Four hundred of these a year will go into a robot's forearms and hands. Half join two turning outputs at right angles; the others join an output to a hand, whose flange has the second output's pilot and threads.

Datum: the point where the two axes cross. The first output turns about x, and its face is at x = 24. The second turns about z, and its face is at z = 45, looking down at the datum. Both have a 16 mm pilot 2 mm proud, a 3 mm pin 3 mm proud at 16 mm radius, and four M3 threads on a 32 mm circle. The pins point along +z and +x.

The first actuator's 64 mm case fills x = -23 to 23 and swings 55 degrees each way under the part. The link that swings with it passes 33 mm from the x axis on the side away from the second output.

Each output peaks at 20 N m. Holding the 3 kg payload out sideways bends the part with 8.6 N m at the datum. Payload, hand and wrist weigh 45 N together.

Two faces at right angles, 24 and 45 mm from one point, ask for an angle, and the axes must cross truly or the hand is out of place. It is milled from one block of 7075-T6.

The side plate is 6 mm thick and the flange 7. Both are 58 mm wide with a 29 mm radius round their axes, which leaves 4 mm to the swinging link. The flange's inner face lies at z = 38, 6 mm above the actuator's case.

Sideways load bends the free part of the side plate most at the flange, 38 mm beyond the datum: 8.6 + 45 × 0.038 = 10.3 N m. Over 58 × 6²/6 mm³ that is 30 MPa, far below what 7075 bears.

The M3 heads sink flush into both plates. The outer corner is rounded to 5 mm.

CAD program (build123d, mm):

```python
"""Wrist bracket. Joins two outputs at right angles. It serves at the forearm and at the hand."""

import math
from dataclasses import dataclass
from build123d import *

CLEAR = {2.5: 2.9, 3: 3.4, 4: 4.5, 5: 5.5, 6: 6.6}  # ISO 273, medium
SINK = {2.5: 5.2, 3: 6.2, 4: 7.6, 5: 9.2, 6: 11}  # counterbores
SLIP = 0.04
LEAD_IN = 0.5  # chamfer at the mouth of each seat
LINK_DOWEL = 6
DOWEL_SLIP = LINK_DOWEL + SLIP


@dataclass(frozen=True)
class Bolts:
    """A circle of screws."""
    pcd: float
    m: float
    count: int


@dataclass(frozen=True)
class Driver:
    """A driver board under its cap"""
    name: str
    d: float
    sockets: tuple  # angle and columns of each Micro-Fit socket at the edge
    screws: tuple  # angles
    pin: float  # the motor's three phase pins
    pin_inset: float
    pin_pitch: float
    fet: tuple  # length, width and height of the room for each of the six MOSFETs


SMALL_DRIVER = Driver("Driver", 50, ((-60, 2), (60, 2)), (0, 120, 240), pin=1.2, pin_inset=4.5, pin_pitch=5, fet=(4.5, 5, 1))
LEG_DRIVER = Driver("Leg driver", 82, ((-60, 4), (60, 4), (0, 2)), (-28, 28, 120, 240), pin=3, pin_inset=5.5, pin_pitch=9, fet=(14.2, 11, 2.3))


@dataclass(frozen=True)
class Drive:
    name: str
    d: float  # over the gear section
    body: float  # over the motor section
    shoulder: float  # the face that seats on the link
    mount: Bolts
    out: Bolts
    pilot: float
    out_d: float
    gear_d: float = 0  # this and all below
    gear_end: float = 0
    flange: float = 0  # width of the output bearing
    roller: float = 2.8
    teeth_d: float = 0
    teeth_w: float = 0
    tie: Bolts = None
    stator: float = 0
    stack_at: float = 0
    stack: float = 0
    gap_d: float = 0
    rotor_bore: float = 0
    driver: Driver = SMALL_DRIVER
    ratio: float = 100
    rated: float = 0  # N m at the output
    peak: float = 0
    speed: float = 0  # rad/s at the output

    @property
    def stack_end(self):
        return self.stack_at + self.stack

    @property
    def board_at(self):
        return self.stack_end + (10 if self.driver is LEG_DRIVER else 12)

    @property
    def cap_screws(self):
        return [polar(self.driver.d - 7, 1, angle)[0] for angle in self.driver.screws]


LEG = Drive("Leg drive", d=116, body=146, shoulder=16, mount=Bolts(128, 5, 8), out=Bolts(54, 6, 6), pilot=24, out_d=88,
            gear_d=112, gear_end=16, flange=12, roller=4, tie=Bolts(103, 4, 12),
            stator=136, stack_at=29.5, stack=27, gap_d=112, rotor_bore=102, driver=LEG_DRIVER, ratio=10, rated=80, peak=340, speed=15)
SERVO = Drive("Servo", d=64, body=64, shoulder=47, mount=Bolts(36, 3, 4), out=Bolts(32, 3, 4), pilot=16, out_d=44, rated=10, peak=20, speed=6)
DOWEL = 3
FLANGE_R = 29
SERVO_FACE, WRIST_T, WRIST_FLANGE = 24, 6, (38, 45)
X = Vector(1, 0, 0)
Z = Vector(0, 0, 1)
CUT = Mode.SUBTRACT
CENTRE = ((0, 0),)


def cos(degrees):
    return math.cos(math.radians(degrees))


def sin(degrees):
    return math.sin(math.radians(degrees))


def polar(pcd, count, start=None):
    """Points on a circle; the first lies half a pitch from the first axis unless an angle is given."""
    start = 180 / count if start is None else start
    return [(pcd / 2 * cos(start + 360 * k / count), pcd / 2 * sin(start + 360 * k / count)) for k in range(count)]


def belt(*wheels):
    """The face inside a belt laid anticlockwise round wheels (u, v, r); a negative r presses on it from outside."""
    runs = []
    for (u0, v0, r0), (u1, v1, r1) in zip(wheels, wheels[1:] + wheels[:1]):
        out = math.atan2(v1 - v0, u1 - u0) - math.acos((r0 - r1) / math.hypot(u1 - u0, v1 - v0))
        normal = Vector(math.cos(out), math.sin(out))
        runs.append((Vector(u0, v0) + normal * r0, Vector(u1, v1) + normal * r1))
    with BuildSketch() as sketch:
        with BuildLine():
            for (a, b), (c, _) in zip(runs, runs[1:] + runs[:1]):
                Line(a, b)
                if (c - b).length > 1e-6:
                    TangentArc(b, c, tangent=b - a)
        make_face()
    return sketch.sketch


def across(axis, a, b):
    """The sketch plane and length of a feature from a to b along "x" (sketched in y, z), "y" (x, z), "z" (x, y) or a plane's normal."""
    if isinstance(axis, str):
        a, b = (-a, -b) if axis == "y" else (a, b)
        axis = {"x": Plane.YZ, "y": Plane.XZ, "z": Plane.XY}[axis]
    return axis.offset(min(a, b)), abs(b - a)


def pad(axis, sketch, a, b, mode=Mode.ADD):
    plane, length = across(axis, a, b)
    extrude(plane * sketch, length, dir=plane.z_dir, mode=mode)


def boss(axis, points, d, a, b, mode=Mode.ADD):
    plane, length = across(axis, a, b)
    with Locations(*[plane.location * Pos(*p) for p in points]):
        Cylinder(d / 2, length, align=(Align.CENTER, Align.CENTER, Align.MIN), mode=mode)


def bore(axis, points, d, a, b):
    boss(axis, points, d, a, b, CUT)


def lead_in(axis, points, d, face, way):
    """Chamfers the mouths of holes that run that way from a face."""
    plane, _ = across(axis, face, face + way * LEAD_IN)
    radii = (d / 2 + LEAD_IN, d / 2)[::-way if axis == "y" else way]
    with Locations(*[plane.location * Pos(*p) for p in points]):
        Cone(*radii, LEAD_IN, align=(Align.CENTER, Align.CENTER, Align.MIN), mode=CUT)


def fit_bore(axis, points, d, mouth, end):
    """Reamed or bored seats, each with its lead-in."""
    bore(axis, points, d, mouth, end)
    lead_in(axis, points, d, mouth, 1 if end > mouth else -1)


def face_at(origin, normal, first):
    return Plane(origin=origin, x_dir=first, z_dir=normal)


def flange_holes(size, plane, thick, grip=None, reach=None, pilot=None):
    """Pilot bore, dowel hole and screw holes for a drive's output; the plane's normal points into the link."""
    screws = polar(size.out.pcd, size.out.count)
    fit_bore(plane, CENTRE, size.pilot, 0, pilot or thick)
    if size is LEG:
        fit_bore(plane, output_dowels(), DOWEL_SLIP, 0, thick)
    else:
        bore(plane, [(size.out.pcd / 2, 0)], DOWEL + 0.1, 0, thick)
    bore(plane, screws, CLEAR[size.out.m], 0, thick)
    if grip:
        bore(plane, screws, SINK[size.out.m], grip, reach or thick)


def output_dowels():
    """These three alone pass the leg drive's peak, at 150 MPa of shear."""
    return polar(LEG.out.pcd, 3, 0)


def angle_bracket(size, face, thick, flange, r, grip):
    """A side plate on an output at x = face, blended into a round flange across z."""
    near = min(flange, key=abs)
    corners = [(r, near, 0), (-r, near, 0)][::1 if near > 0 else -1]
    pad("x", belt((0, 0, r), *corners), face, face + thick)
    pad("z", belt((0, 0, r), (face + thick, -r, 0), (face + thick, r, 0)), *flange)
    fillet(edges().filter_by(Axis.Y).sort_by_distance((face + thick, 0, max(flange, key=abs)))[0], thick - 1)
    flange_holes(size, face_at((face, 0, 0), X, Z), thick, grip=grip)


low, high = WRIST_FLANGE
with BuildPart() as bracket:
    angle_bracket(SERVO, SERVO_FACE, WRIST_T, WRIST_FLANGE, FLANGE_R, 3)
    flange_holes(SERVO, face_at((0, 0, high), -Z, X), high - low, grip=3.5)

result = bracket.part
```
